The datum is the point where a tug's towing axis meets the rear face of its bulkhead. This part holds the right side of a force-measuring hitch to that face, by M12 threads 94 mm to the side, 3 mm below and 92 mm above the axis. It carries a guide block, 64 mm wide, with M8 threads on a 48 mm square centred 139 mm behind the face, and a cross bridge of the same width with M8 threads 40 and 64 mm behind and 194 mm above. A 10 mm h6 pivot pin sits on the axis, 28 mm behind. Another pin's end stands 3 mm out of the block's side plane, 53 mm behind and 25 mm above, and wanders 3 mm. At the hitch's end stop this side is pulled to the rear with 2.2 kN. It works indoors; 200 are needed a year.

All the hitch's seats lie in one upright plane, 32 mm from the axis, and the bulkhead lies square to it. One folded plate joins them without a weld: 8 mm S235, laser cut, bent once at a 10 mm inner radius, then drilled and reamed.

The flange is the weak place, because the bolts stand 58 mm from the middle of the web. At the end stop it bends with 2,200 × 58 = 128 N m. Less two 13.5 mm bolt holes, its 150 mm height gives 1,310 mm³, so the stress is 98 MPa.

The web is low along the guide and rises to 208 mm above the axis only at the bridge. Screw holes are 9 mm for M8 and 13.5 mm for M12, so the hitch can be aligned before tightening. The pivot hole alone is reamed, to 9.97 mm, and holds its pin by a press fit. A 20 mm hole clears the wandering pin. A window of 32 × 116 mm lies below the bridge.

The model, in FreeCAD:

```python
"""Right hitch support. Its origin lies 32 mm to the right of the datum; x points forward, y up and z to the right."""

import math
import FreeCAD as App
import Part
from FreeCAD import Vector

PLATE = 8
BULKHEAD_T = 12
BULKHEAD_TOP = 272
CASTOR_X = 258
ROCKER_GAP = 112
BULKHEAD_X = (CASTOR_X - ROCKER_GAP / 2 - BULKHEAD_T, CASTOR_X + ROCKER_GAP / 2)
HITCH_Z = 153
HITCH_FACE = BULKHEAD_X[1] + BULKHEAD_T
HITCH_BOLT_Y, HITCH_BOLT_Z = 94, (150, 245)
LINK = 35
LINK_SPAN = 2 * LINK * math.cos(math.radians(45))
CELL_X, CELL_Z, CELL_H = 354, 231, 76
GUIDE_X = 429
GUIDE_L = 72
GUIDE_W = 64
GUIDE_SCREWS = (48, 48)
BUFFER_FITTED = 27
BUFFER_WASHER_T = 3
BRIDGE_T = 20
BRIDGE_SCREWS = (12, 36)
BRIDGE_Z = CELL_Z + CELL_H + BUFFER_WASHER_T + BUFFER_FITTED
BOTH = (-1, 1)
RACE_SEAT = 9.97


def grid(pitch, x=0, y=0):
    return [(x + i * pitch[0] / 2, y + j * pitch[1] / 2) for i in BOTH for j in BOTH]


def outline(corners):
    """A face from corners (x, y[, radius])."""
    points = [Vector(p[0], p[1], 0) for p in corners]
    bends = []
    for i, (p, corner) in enumerate(zip(points, corners)):
        if len(corner) < 3:
            bends.append((p,))
            continue
        radius = corner[2]
        back = (points[i - 1] - p).normalize()
        ahead = (points[(i + 1) % len(points)] - p).normalize()
        half = back.getAngle(ahead) / 2
        setback = radius / math.tan(half)
        middle = p + (back + ahead).normalize() * (radius / math.sin(half) - radius)
        bends.append((p + back * setback, middle, p + ahead * setback))
    edges = []
    for i, bend in enumerate(bends):
        edges.append(Part.LineSegment(bends[i - 1][-1], bend[0]).toShape())
        if len(bend) == 3:
            edges.append(Part.Arc(*bend).toShape())
    return Part.Face(Part.Wire(edges))


def wall(corners, t, holes=(), windows=()):
    """A plate from corners (x, y[, radius]), less holes (d, places) and windows (x, y, width, height, radius)."""
    plate = outline(corners).extrude(Vector(0, 0, t))
    for d, places in holes:
        for x, y in places:
            plate = plate.cut(Part.makeCylinder(d / 2, t + 2, Vector(x, y, -1)))
    for x, y, width, height, radius in windows:
        w, h = width / 2, height / 2
        window = outline([(x - w, y - h, radius), (x + w, y - h, radius), (x + w, y + h, radius), (x - w, y + h, radius)])
        window.translate(Vector(0, 0, -1))
        plate = plate.cut(window.extrude(Vector(0, 0, t + 2)))
    return plate


def support_holes(side):
    """A hitch support lies with x from the bulkhead's face, and z from its inner face."""
    guide = grid(GUIDE_SCREWS, -side * (GUIDE_X + GUIDE_L / 2 - HITCH_FACE), 0)
    bridge = [(-side * (CELL_X + x - HITCH_FACE), BRIDGE_Z + BRIDGE_T / 2 - HITCH_Z) for x in BRIDGE_SCREWS]
    return [(9, guide + bridge), (RACE_SEAT, [(-side * (CELL_X - HITCH_FACE), 0)])]


side = 1

r, way = 10, -side
root, low, high = PLATE + r, -GUIDE_W / 2 - 4, BULKHEAD_TOP - HITCH_Z - 5
top, tail = BRIDGE_Z + BRIDGE_T + 4 - HITCH_Z, GUIDE_X + GUIDE_L - HITCH_FACE - 2
reach = HITCH_BOLT_Y - GUIDE_W / 2 - PLATE - r

corners = [(root, low), (tail, low, 5), (tail, -low, 5), (92, -low + 4, 20), (78, top, 8), (root + 4, top, 8), (root + 4, high), (root, high)]
middle_pin = (way * (CELL_X + LINK_SPAN / 2 - HITCH_FACE), LINK_SPAN / 2)
plate = wall([(way * x, *rest) for x, *rest in corners], PLATE, [(20, [middle_pin])] + support_holes(side), [(way * 52, 112, 32, 116, 12)])

# The flange: a bend toward +z, and a leg drawn flat and folded up about the same hinge
hinge, hinge_way = Vector(way * root, 0, PLATE + r), Vector(0, -side, 0)
x = way * root
section = Part.Face(Part.makePolygon([Vector(x, low, 0), Vector(x, high, 0), Vector(x, high, PLATE), Vector(x, low, PLATE), Vector(x, low, 0)]))
bend = section.revolve(hinge, hinge_way, 90)

bolts = [(13.5, [(way * (root - reach), z - HITCH_Z) for z in HITCH_BOLT_Z])]
tip = way * (root - reach - 20)
leg = wall([(x, low), (tip, low, 8), (tip, high, 8), (x, high)], PLATE, bolts)
leg.rotate(hinge, hinge_way, 90)

result = plate.multiFuse([bend, leg]).removeSplitter()
Part.show(result)
```
